This hub joins two folding blades to a motor. z 0 is the motor's seat, and the axis is the origin; mm.

The seat is 23.5 across, inside a rim 0.5 high that runs out to radius 13.5. It has a spigot 7 across and 0.8 high, bored 3.8 across and 1 deep, and two M2 threads at radius 8, 2.3 deep, with the windings 0.4 below them. The motor blows air through four vents between radii 5 and 10.4, each 50° wide and centred 45° from the line of the threads.

Each blade turns on a 2.5 steel pin at radius 8.5, square to the line of the M2 threads. The pins have heads 4.4 x 0.8, are knurled, and go in from below. A blade's eye is 12.4 across and rests on your part. A groove in its underside, radii 3.0 to 4.7 and 1.1 deep, spans 226°, centred on the blade's side; use it to stop the blade 95° either side of straight. A cap over the eyes stands on the hub's centre and takes a 1.7 screw from below. It also holds the top 1.2 of each pin.

At 8,000 rpm each blade pulls with 106 N. Thrust is 3.2 N, torque 0.045 N m. 200,000 a year.

The disc and the cap hold the two ends of each pin and share its blade's 106 N. About 54 N goes into a thin disc, where 1.45 mm of the pin bears with 15 MPa, so I use PA6 with 30% glass. The disc is 23 mm across, to drop inside the motor's rim, and 2.3 mm thick.

The eyes need support further out than that. Round pads of 10 mm at the pivots reach radius 13.5 and start 0.6 mm up, which clears the rim by 0.1 mm.

The pin holes are 2.475 mm for the press fit, with recesses below that sink the heads. A peg 36° wide and 1 mm high stands in each blade's groove: 226 less 36 leaves 95° each way.

A 7.04 mm recess centres the hub on the spigot. The two M2 heads sit in wells from above and the cap's screw in one from below, each over 0.8 mm of material. Four 2 mm holes pass cooling air.

The model, in build123d:

```python
"""Propeller hub."""

import math
from types import SimpleNamespace
from build123d import *

DRAFT = 1
SMALL = SimpleNamespace(d=1.7, length=5, head=3.2, high=1.4, pilot=1.3, clear=2.0, boss=4.0, well=4.0)  # thread-forming screw
M2 = SimpleNamespace(d=2, length=4, head=4.0, high=1.6, clear=2.3, well=4.4)  # ISO 7045 with a locking patch on the thread; the hub takes it 3 long, as 4 would strike the motor's windings
MOTOR_BOLT_R = 8  # two M2 threads in the motor's seat
SPIGOT_D, SPIGOT_H = 7, 0.8  # turned on the bell; it centres the propeller
HUB_D, HUB_T = 23, 2.3
PIVOT_X = 8.5
HUB_CAP_HALF = 5
BLADE_PIN = SimpleNamespace(d=2.5, length=7, head=4.4, high=0.8)  # knurled where it sits in the hub
PEG_SPAN = 36
PEG_R = (3.2, 4.5)
PEG_H = 1


def spot(axis, u, v, w):
    """A point at (u, v) in the plane square to the axis, at w along it."""
    return Vector({"z": (u, v, w), "y": (u, w, v), "x": (w, u, v)}[axis])


def polar(r, angle, at=(0, 0)):
    return at[0] + r * math.cos(math.radians(angle)), at[1] + r * math.sin(math.radians(angle))


def outline(corners, place, grow=0):
    """A closed wire through corners (u, v) or (u, v, radius), moved outward by grow; place(u, v) puts it in space."""
    points = [Vector(c[0], c[1]) for c in corners]
    hand = math.copysign(1, sum(a.cross(b).Z for a, b in zip(points, points[1:] + points[:1])))
    edges, ends = [], []
    for k, (corner, p) in enumerate(zip(corners, points)):
        into, out = (p - points[k - 1]).normalized(), (points[(k + 1) % len(points)] - p).normalized()
        turn = math.atan2(into.cross(out).Z, into.dot(out))
        p += (into + out).cross(Vector(0, 0, hand)) * (grow / (1 + into.dot(out)))
        r = max(corner[2] + grow * math.copysign(1, turn * hand), 0.2) if len(corner) > 2 and corner[2] else 0
        lead = r * math.tan(abs(turn) / 2)
        middle = p + (out - into).normalized() * (r / math.cos(turn / 2) - r) if r else p
        ends.append([place(q.X, q.Y) for q in (p - into * lead, middle, p + out * lead)])
    for (start, middle, end), (following, *_) in zip(ends, ends[1:] + ends[:1]):
        if (end - start).length > 1e-5:
            edges.append(Edge.make_three_point_arc(start, middle, end))
        if (following - end).length > 1e-5:
            edges.append(Edge.make_line(end, following))
    return Wire(edges)


def section(corners, w, axis="z", grow=0):
    return outline(corners, lambda u, v: spot(axis, u, v, w), grow)


def lofted(sections, ruled=True):
    """A solid through sections."""
    return Part([Solid.make_loft(sections, ruled)])


def prism(corners, start, end, axis="z", draft=DRAFT, grow=0):
    """An outline drawn from start to end along an axis. It has its size at start and narrows by the draft."""
    first, loss = section(corners, start, axis, grow), abs(end - start) * math.tan(math.radians(draft))
    return lofted([first, section(corners, end, axis, grow - loss)]) if draft else Part([Solid.extrude(Face(first), spot(axis, 0, 0, end - start))])


def post(d, start, end, axis="z", draft=DRAFT):
    """A round boss or core pin from start to end along an axis. It is d across at start and narrows by the draft."""
    length, plane = abs(end - start), Plane(spot(axis, 0, 0, start), z_dir=spot(axis, 0, 0, end - start))
    return Part([Solid.make_cone(d / 2, d / 2 - length * math.tan(math.radians(draft)), length, plane) if draft else Solid.make_cylinder(d / 2, length, plane)])


def block(x=(-200, 200), y=(-200, 200), z=(-200, 200)):
    """A box between two limits on each axis; one left out reaches past the whole body."""
    return Part([Solid.make_box(x[1] - x[0], y[1] - y[0], z[1] - z[0], Plane((x[0], y[0], z[0])))])


def turned(profile, start=0, angle=360):
    """A profile of (radius, z) revolved about z."""
    return Part([Solid.revolve(Face(outline(profile, lambda r, z: Vector(*polar(r, start), z))), angle, Axis.Z)])


def feature(shape):
    """The same shape as a feature of the part being built, like Box or Cylinder: it takes a mode and follows Locations."""
    return lambda *sizes, mode=Mode.ADD, **named: BasePartObject(shape(*sizes, **named), mode=mode)


Lofted, Prism, Post, Block, Turned = map(feature, (lofted, prism, post, block, turned))
CUT = Mode.SUBTRACT


def peg_sector(spread, grow, z0, z1):
    """A sector about a blade's pivot, on the blade's side."""
    r0, r1 = PEG_R[0] - grow, PEG_R[1] + grow
    return turned([(r0, z0), (r1, z0), (r1, z1), (r0, z1)], -spread / 2, spread)


with BuildPart() as hub:
    Post(HUB_D, 0, HUB_T, draft=0)
    chamfer(hub.edges().group_by(Axis.Z)[-1], 0.5)
    with PolarLocations(PIVOT_X, 2):
        Post(2 * HUB_CAP_HALF, 0.6, HUB_T, draft=0)
        add(peg_sector(PEG_SPAN, 0, HUB_T - 0.5, HUB_T + PEG_H))
        Post(BLADE_PIN.d - 0.025, 0, HUB_T, draft=0, mode=CUT)  # the knurl's crests cut in deeper
        Post(BLADE_PIN.head + 0.2, 0, BLADE_PIN.high + 0.05, draft=0, mode=CUT)
    with PolarLocations(MOTOR_BOLT_R, 2, 90):
        Post(M2.clear, 0, HUB_T, draft=0, mode=CUT)
        Post(M2.well, HUB_T - 1.5, HUB_T, draft=0, mode=CUT)
    for angle in (52, 128, 232, 308):  # cooling holes
        with Locations(polar(8.8, angle)):
            Post(2, 0, HUB_T, draft=0, mode=CUT)
    Post(SPIGOT_D + 0.04, 0, SPIGOT_H + 0.1, draft=0, mode=CUT)
    Post(SMALL.well - 0.4, 0, 1.5, draft=0, mode=CUT)
    Post(SMALL.clear, 0, HUB_T, draft=0, mode=CUT)

result = hub.part
```
